- Holds the end of a cable that twists in the centre of a robot joint, so that the twist doesn't reach its plug.
- Datum: the joint's axis. Angles count from the side where the neck leaves.
- It rests on two M3 posts at 47 mm radius, at +108° and -108°. They stand 6 mm above a circuit board.
- The cable is a pair of bundles, 3.7 and 2.2 mm thick. It comes up through the board near the axis and must be tied at 14 mm radius, at 190°.
- The tie is a standard nylon one, 2.5 mm wide, passed round the pair from below.
- There are 5 mm of free height above the posts, screw heads included.
- Load: a few newtons from the twisting cable, for the arm's whole life.
- 1500 a year.

Everything this piece touches lies in one plane, so it can stay flat: 1.5 mm 5052 sheet, laser cut, with no bends and no tooling. With M3 button heads it takes a little over 3 mm of the 5 available.

The posts are 89.4 mm apart, and a strip 7.4 mm wide bridges them. It has a 3.4 mm hole in each rounded end.

The tie point lies close to the strip's middle but turned by 10°, so a tongue 13 mm wide is set there at that angle. It has two slots, 7.3 mm between centres, so that the tie's legs pass just outside the 5.9 mm pair. The tie goes up through one and down through the other and draws the cable flat against the sheet. Each slot is 2 mm wide and 4.4 long, enough for the 2.5 mm tie, and 1.85 mm of metal remains outside it.

Left sharp from the laser, the edges of the tongue and slots would chafe the cable and cut into the tie. So after cutting, the sheet is deburred and all its edges are rounded to about 0.3 mm on both faces, slots included. The program draws the sheet as the laser cuts it, and the drawing carries the rounding as a note.

CAD program (CadQuery, mm):

```python
"""Large cable bracket."""

import math
import cadquery as cq

BRACKET = 1.5
POWER, SIGNAL = 3.7, 2.2
TIE_R = 14
TIE_ANGLE = 190
POST_R = 47
BRACKET_ANGLE = 108
M3_CLEARANCE = 3.4


def sin(degrees):
    return math.sin(math.radians(degrees))


def cos(degrees):
    return math.cos(math.radians(degrees))


def polar(r, angles):
    return [(r * cos(a), r * sin(a)) for a in angles]


def cable_bracket():
    """A bridge over the harness, with a tongue that has two slots for the tie."""
    posts = polar(POST_R, (BRACKET_ANGLE, -BRACKET_ANGLE))
    x, half = posts[0]
    tie_plane = cq.Workplane("XY").transformed(rotate=(0, 0, TIE_ANGLE)).plane

    length = -x - TIE_R + 8.4
    tongue = (
        cq.Workplane(tie_plane)
        .center(TIE_R - 4.2 + length / 2, 0)
        .rect(length, 13)
        .extrude(BRACKET)
        .edges("|Z")
        .fillet(2)
    )
    tie_slots = (
        cq.Workplane(tie_plane)
        .center(TIE_R, 0)
        .rarray(1, POWER + SIGNAL + 1.4, 1, 2)
        .slot2D(4.4, 2)
        .extrude(BRACKET)
    )
    screw_holes = cq.Workplane("XY").pushPoints(posts).circle(M3_CLEARANCE / 2).extrude(BRACKET)

    return (
        cq.Workplane("XY")
        .center(x, 0)
        .slot2D(2 * half + 7.4, 7.4, 90)
        .extrude(BRACKET)
        .union(tongue)
        .cut(screw_holes)
        .cut(tie_slots)
    )


result = cable_bracket()  # as the laser cuts it; all edges are then rounded to about 0.3, for the harness and its tie
```
